- Shaft of a robot's removable mop: it passes on the turning, slides up and down, and hangs from a magnet.
- Heights in mm above the floor, with the mop down.
- Mop disc: plastic, top face at 9.5, its hub reaching down to 2.4. It must never turn or pull off the shaft.
- Gear: drives through a hexagonal bore, 8.2 across flats, from 28.8 to 33.8.
- Holder: round pocket, 9.5 across, whose floor is at 44.5 and holds a magnet 6 across. The owner pushes the mop in at any angle.
- Stroke: 9 up, and up to 3.5 down when the robot is picked up.
- Torque 0.21 N m, 0.6 at peak; 170 rpm.
- Dirty water with cleaner runs past it.
- 100,000 a year.

It has to be magnetic and must not rust, which leads to a ferritic stainless steel, 430. A hexagonal bar with a head is a natural cold-headed part: no chips and a smooth surface to slide on.

The shank is 8 across flats, 0.2 less than the gear's bore, and 39 long, so the gear grips it at both ends of the stroke. Torsion is small: 600 N mm / 96 mm³ = 6 MPa. The width is there to spread the drive over the plastic flats. Across its corners it measures 9.24, so it enters the round pocket at any angle.

The tip tapers to 7.4 to find the holes, and its flat end still covers the whole magnet. At the other end a head of 12 × 1.5 lies inside the disc, which is moulded round it. The head takes the pull, and the first 4 mm of the hexagon takes the torque.

CAD program (FreeCAD, mm):

```python
"""Mop stem. z = 0 is the head's upper face, where the hexagon starts: 5.5 above the floor with the mop down."""

import math
import FreeCAD as App
import Part
from FreeCAD import Vector

HEX_AF = 8


def polar(r, angle):
    return r * math.cos(math.radians(angle)), r * math.sin(math.radians(angle))


STEM_L = 39


def hexagon(af):
    points = [Vector(*polar(af / math.sqrt(3), 60 * k), 0) for k in range(6)]
    return Part.Face(Part.makePolygon(points + points[:1]))


def turned(section):
    """A section of (r, z) revolved about z."""
    points = [Vector(r, 0, z) for r, z in section]
    face = Part.Face(Part.makePolygon(points + points[:1]))
    return face.revolve(Vector(0, 0, 0), Vector(0, 0, 1), 360)


SHAFT_HEAD = (12, 1.5)
length = STEM_L

shaft = hexagon(HEX_AF).extrude(Vector(0, 0, length))
shaft = shaft.common(turned([(0, 0), (5, 0), (5, length - 1.6), (3.7, length), (0, length)]))

head = Part.makeCylinder(SHAFT_HEAD[0] / 2, SHAFT_HEAD[1], Vector(0, 0, -SHAFT_HEAD[1]))
head = head.makeChamfer(0.4, [e for e in head.Edges if e.CenterOfMass.z < -SHAFT_HEAD[1] + 0.01])

result = shaft.fuse(head).removeSplitter()
Part.show(result)
```
